Four small valves let gas out of the stages of a dry vacuum pump. Design the moving piece, the same for all four: 6,000 a year.

- It closes a 16 mm port in a flat metal seat. In three valves the seat lies 6 mm deep in a round recess 26 mm wide; in the fourth the room round the piece is 24 by 34 mm.
- It must open far enough not to throttle the port, and then stop.
- A blind guide hole, 6 mm wide and at least 12.5 mm deep, faces the seat. Its mouth is 16 mm from the seat.
- A coil spring stands between the piece and the guide's mouth, in a length of 12 mm when shut. It is 12 mm outside and at least 10.8 mm inside, and pushes with 1.5 N in three valves and 0.7 N in the fourth.
- Three valves open downward and one upward, so weight should matter little.
- Up to 1.5 bar presses it shut.
- No oil or grease is allowed. The gas reaches about 100 °C and may carry solvent vapour.

A valve that runs dry, seals on bare metal and meets solvents at 100 °C points to PTFE. It slides without grease, and the piece can be its own seal. It weighs 4.9 g, or 0.05 N, against the weakest spring's 0.7 N; in steel it would be 0.17 N.

The head is 20 mm wide and 4 mm thick. Its 19 mm face overlaps the port by 1.5 mm all round. With 1.5 bar on the whole face, 43 N rests on 82 mm², or 0.52 MPa, which is little even for a plastic that creeps.

At 4 mm of lift the gap round the port, π × 16 × 4 = 201 mm², equals the port's own area. A 10.2 mm collar inside the spring centres it, and meets the guide's mouth at just that lift.

In the three round recesses the open head still stands 2 mm inside, and the ring left round it is π/4 × (26² − 20²) = 217 mm², a little more than the port. This sets the head's width: at 22 mm it would leave 151 mm², a quarter less than the port, and throttle these valves.

The stem is 5.8 mm wide. The 0.2 mm of play allows for PTFE's growth, about 0.06 mm over 80 K. A flat along the stem lets gas out of the blind guide, which would otherwise act as a damper.

It is turned from rod, and the flat is then milled.

CAD program (OpenSCAD, mm):

```openscad
// Poppet.

$fn = 96;
eps = 0.01;

POPPET_SEAT = 6;
POPPET_LIFT = 4;
POPPET_STEM = 20;
POPPET_D = 20;
POPPET_T = 4;
STEM_D = 6;
STEM_FLAT = 2.5;
GUIDE_TOP = -10;
POPPET_SPRING_D = 12;
POPPET_WIRE = 0.6;
POPPET_SPRING_L = POPPET_SEAT - POPPET_T - GUIDE_TOP;

end = POPPET_T + POPPET_STEM;
stem = STEM_D / 2 - 0.1;
collar = POPPET_SPRING_D / 2 - POPPET_WIRE - 0.3;
stop = POPPET_T + POPPET_SPRING_L - POPPET_LIFT;

module poppet() {
    difference() {
        rotate_extrude()
            polygon([
                [0, 0],
                [POPPET_D / 2 - 0.5, 0],
                [POPPET_D / 2, 0.5],
                [POPPET_D / 2, POPPET_T],
                [collar, POPPET_T],
                [collar, stop],
                [stem, stop],
                [stem, end - 0.5],
                [stem - 0.5, end],
                [0, end]
            ]);
        translate([STEM_FLAT, -STEM_D, stop])
            cube([STEM_D - STEM_FLAT, 2 * STEM_D, end - stop + eps]);
    }
}

poppet();
```
